Behind a welding robot's elbow a belt drive runs on a flat plate, and this cover closes it in. Looking forward along the forearm's roll axis, the plate is 168 mm high, centred on the axis, and reaches 131 left and 69 right, with corner radii of 78 left and 56 right. M4 threads lie 40 left at ±72 up, and level with the axis at 57 right and 119 left. Pulleys and the hollow drive shaft turn up to 26 behind the plate, and the motor's 14 mm shaft, level with the axis and 76 left, up to 30. A 25 mm tube that turns slowly with the forearm comes out along the axis and wants steadying. Two motor leads enter by a grommet in a 16 mm hole, 57 below and 73 left. Four upright cable plugs, 15 mm thick, need holding 76 behind the plate and 56 below the axis, at 40, 20 and 0 left and 20 right. Little spatter gets here. 100 a year.

Cover, tube support and plug holders can be one piece if it is printed. At 100 a year I print it in PA12 powder. A mould would need slides for the clips and wouldn't pay, and nylon is springy enough to snap.

The shell follows the plate's outline, 34 deep with 3 mm walls, so 5 mm is left behind the pulleys. Behind the motor's shaft a flat back would leave only 1 mm, and a 50 N push by hand bends it by about that much (reckoned as a 3 mm disc of 70 radius, held at its rim, at 1700 MPa), so the spinning shaft would rub on it. So the back has a round bulge over that shaft, 30 wide inside and 4 deeper, with the same 3 mm wall; that leaves 5 mm there too. Inside, a low collar with a 25.5 hole steadies the tube and ends 2 mm behind the hollow drive shaft. The four screws run down 14 mm posts. Their heads sit deep, on 8 mm of nylon, so M4 × 16 screws do instead of very long ones.

Four clips stand on feet on the cover's back. Each has a 15 mm bore, 14 long, open to the rear by 13.6. The plug spreads it by 1.4 going in and then stays put. Rear edges are rounded 12.

The model, in CadQuery:

```python
"""Elbow cover. The origin is where the forearm's roll axis (J4) meets the plate's rear face; x points forward, y up and z to the right."""

import cadquery as cq

CLEAR = {3: 3.4, 4: 4.5, 5: 5.5, 6: 6.6, 8: 9, 10: 11, 12: 13.5, 16: 17.5}  # ISO 273 medium
GROMMETS = {"Lead grommet": (16, 12, 4), "Oil line grommet": (26, 18, 25), "Tube grommet": (52, 48, 10)}  # hole, bore, length


def row(count, pitch, middle=0):
    return [middle + (k - (count - 1) / 2) * pitch for k in range(count)]


ELBOW_RISE = 200
ELBOW_BACK = -20
BACK_PLATE_T, BACK_COVER_H, BACK_COVER_T = 10, 34, 3
# places on the cover are (y, z)
BACK_COVER_SCREWS, BACK_PORT, BACK_PORT_D = [(-72, -40), (72, -40), (0, 57), (0, -119)], (-57, -73), GROMMETS["Lead grommet"][0]
MOTOR_SHAFT, BULGE_D, BULGE_H = (0, -76), 30, 4  # the bulge in the back: its bore, and how much deeper it is
LINER_D = 25
WRIST_PLUGS, WRIST_PLUG_D, WRIST_PLUG_L = [(-106, 95, z) for z in row(4, 20, -10)], 15, 60  # one for each lead of J5 and J6: their lower ends, from the elbow joint, which lies 30 ahead of the plate's rear face and 200 below the roll axis


def rods(spots, d, x0, x1):
    """Cylinders along x, from x0 to x1."""
    return cq.Workplane("YZ", origin=(x0, 0, 0)).pushPoints(spots).circle(d / 2).extrude(x1 - x0)


def slabs(spots, length, width, x0, x1):
    return cq.Workplane("YZ", origin=(x0, 0, 0)).pushPoints(spots).rect(length, width).extrude(x1 - x0)


def back_block(x, inset=0):
    """The elbow's rear face, on the J4 axis, drawn out forward and rounded at the back."""
    return (
        cq.Workplane("YZ", origin=(x, 0, 0))
        .center(0, -31)
        .rect(168 - 2 * inset, 200 - 2 * inset)
        .extrude(BACK_COVER_H)
        .edges("|X").edges("<Z").fillet(78 - inset)
        .edges("|X").edges(">Z").fillet(56 - inset)
        .faces("<X").edges().fillet(12 - inset)
    )


room = back_block(BACK_COVER_T - BACK_COVER_H, BACK_COVER_T)
cover = (
    back_block(-BACK_COVER_H)
    .cut(room)
    # it keeps a pushed back off the spinning shaft
    .union(rods([MOTOR_SHAFT], BULGE_D + 2 * BACK_COVER_T, 1 - BACK_COVER_H, -BACK_COVER_H - BULGE_H))
    .cut(rods([MOTOR_SHAFT], BULGE_D, 0, BACK_COVER_T - BACK_COVER_H - BULGE_H))
    .union(rods(BACK_COVER_SCREWS, 14, 0, 2.5 - BACK_COVER_H))
    .cut(rods(BACK_COVER_SCREWS, 9, -BACK_COVER_H, -8))
    .cut(rods(BACK_COVER_SCREWS, CLEAR[4], 0, -8))
    .cut(rods([BACK_PORT], BACK_PORT_D, 0, -BACK_COVER_H))
    # it steadies the liner
    .union(rods([(0, 0)], LINER_D + 8, 1 - BACK_COVER_H, 6 - BACK_COVER_H))
    .cut(rods([(0, 0)], LINER_D + 0.5, 0, -BACK_COVER_H))
)

# the wrist plugs snap into the clips
clips = [(x + BACK_PLATE_T - ELBOW_BACK, y + WRIST_PLUG_L - 11 - ELBOW_RISE, z) for x, y, z in WRIST_PLUGS]
clip_x, clip_y = clips[0][:2]
feet = [(y, z) for x, y, z in clips]
rings = cq.Workplane("XZ", origin=(0, clip_y + 7, 0)).pushPoints([(x, z) for x, y, z in clips])
cover = (
    cover
    .union(slabs(feet, 14, 12, clip_x, 1 - BACK_COVER_H).edges("|X").fillet(3))
    .union(rings.circle(WRIST_PLUG_D / 2 + 2).extrude(14))
    .cut(rings.circle(WRIST_PLUG_D / 2).extrude(14))
    .cut(slabs(feet, 14, WRIST_PLUG_D - 1.4, clip_x - WRIST_PLUG_D, clip_x))
)

result = cover
```
